This conductor joins a wire clamp, a test socket and a jumper to a swinging contact blade. It carries 30 A, and 720 A for one second.

Datum: where the socket's axis meets the conductor's middle plane. That plane slopes up at 35° toward the blade ("inward").
- Socket: riveted, 2.5 mm shank.
- Jumper: split prongs, 3.9 x 1.6 mm, enter square to the slope 8.1 mm inward.
- Clamp: springs stand on a face 6.6 mm outward, leaning 10°, and press the wire with up to 29 N on a face 18.8 mm outward. The wire stops 6 mm below the middle plane.
- Blade: two upright cheeks, 2.8 mm apart, must pinch the conductor 5.5 mm below the datum. They sweep from 20.7 to 33.1 mm inward, measured level.

The housing is 7.2 mm wide inside. Pollution degree 3. 440,000 a year.

One strip of copper does all four jobs, so the current crosses no joint between wire and blade. It is 6.8 x 2 mm, 13.6 mm². Beside the 3.6 x 1.8 mm jumper hole and in the tongue 6.4 mm² remain: 30 / 6.4 = 4.7 A/mm².

The outer end is bent into a full-width trough that holds the springs and stops the wire. With 29 N at the very top of its lip, 9.5 mm above the floor, bending is 29 × 9.5 / 4.5 = 61 MPa, so plain copper is stiff enough.

Past the jumper hole the strip peaks, drops steeply and runs level as a tongue. This is 3.2 mm wide, 0.4 mm more than the blade's gap, and 12.9 mm long, so that the shoulder clears the blade by 0.4 mm. Its tip tapers to let the blade on.

A progressive die blanks and bends it, with 1.6 mm inside radii. Then it is tumbled and tinned.

CAD program (OpenSCAD, mm):

```openscad
// Transformer bar.
// The brief's datum lies at [0, -23.66, 18.04]; z is up and outward is toward -y.

$fn = 96;

KNEE_Y = 28;
KNEE_Z = 15;
SOCKET_TILT = 35;
// outward from the bar's knee
SOCKET_AT = -5.3;
JUMPER_AT = -13.4;
PEAK_AT = -19.95;
BAR_W = 6.8;
BAR_T = 2;
BAR_R = 1.6;
PEAK_BEND = 108;
TONGUE_W = 3.2;
LEAD = 0.9;
LEAD_L = 1.3;
PRONG_HOLE = [3.6, 1.8];
LOW_Z = 12.5;
LOW_TIP = 9.5;
TONGUE_L = 12.9;
WALL_AT = 0.3;
WALL_LEAN = 10;
TROUGH_Z = -7;
LIP_FACE = 13.5;
LIP_TOP = 3.5;
RIVET_D = 2.5;
eps = 0.01;

// At a bar's knee: y runs outward along the bar, z leans outward.
module end_frame() {
    translate([0, -KNEE_Y, KNEE_Z]) rotate([0, 0, 180]) rotate([-SOCKET_TILT, 0, 0])
        children();
}

// A point of the leaning frame as [y, z] of the side view.
function on(y, z) = [
    -KNEE_Y - y * cos(SOCKET_TILT) - z * sin(SOCKET_TILT),
    KNEE_Z - y * sin(SOCKET_TILT) + z * cos(SOCKET_TILT)
];

function heading(a, b) = atan2(b[1] - a[1], b[0] - a[0]);
function normal(angle) = [-sin(angle), cos(angle)];

// One edge of a bent strip, at a signed distance left of its path.
function band_edge(path, radius, distance) =
    let (last = len(path) - 1)
    concat(
        [path[0] + distance * normal(heading(path[0], path[1]))],
        [for (i = [1 : last - 1])
            let (
                u = path[i] - path[i - 1],
                v = path[i + 1] - path[i],
                start = heading(path[i - 1], path[i]),
                turn = atan2(cross(u, v), u * v),
                r = sign(turn) * radius,
                centre = path[i] - u / norm(u) * radius * tan(abs(turn) / 2) + r * normal(start),
                steps = ceil($fn * abs(turn) / 360)
            )
            for (k = [0 : steps]) centre + (distance - r) * normal(start + turn * k / steps)],
        [path[last] + distance * normal(heading(path[last - 1], path[last]))]
    );

// Side view of a strip bent along a path; radius at its middle.
module band(path, radius, width) {
    left = band_edge(path, radius, width / 2);
    right = band_edge(path, radius, -width / 2);
    polygon(concat(left, [for (i = [len(right) - 1 : -1 : 0]) right[i]]));
}

// Middle line of the bar, from the clamp to the tip of its tongue.
lip = LIP_FACE + BAR_T / 2;
corner = WALL_AT - TROUGH_Z * tan(WALL_LEAN);
peak = on(PEAK_AT, 0);
bar_path = [
    on(lip, LIP_TOP),
    on(lip, TROUGH_Z),
    on(corner, TROUGH_Z),
    on(WALL_AT, 0),
    peak,
    [peak[0] + (peak[1] - LOW_Z) / tan(PEAK_BEND - SOCKET_TILT), LOW_Z],
    [LOW_TIP, LOW_Z]
];

// Narrows the bar to its tongue and tapers the tip.
module beside_tongue() {
    for (m = [0, 1]) mirror([m, 0, 0])
        translate([0, 0, LOW_Z]) linear_extrude(24, center = true)
            polygon([
                [TONGUE_W / 2, LOW_TIP - TONGUE_L],
                [BAR_W / 2 + eps, LOW_TIP - TONGUE_L],
                [BAR_W / 2 + eps, LOW_TIP + eps],
                [TONGUE_W / 2 - LEAD, LOW_TIP + eps],
                [TONGUE_W / 2 - LEAD, LOW_TIP],
                [TONGUE_W / 2, LOW_TIP - LEAD_L]
            ]);
}

difference() {
    rotate([90, 0, 90]) linear_extrude(BAR_W, center = true)
        band(bar_path, BAR_R + BAR_T / 2, BAR_T);
    beside_tongue();
    end_frame() linear_extrude(2 * BAR_T, center = true) {
        translate([0, SOCKET_AT]) circle(d = RIVET_D);
        translate([0, JUMPER_AT]) square(PRONG_HOLE, center = true);
    }
}
```
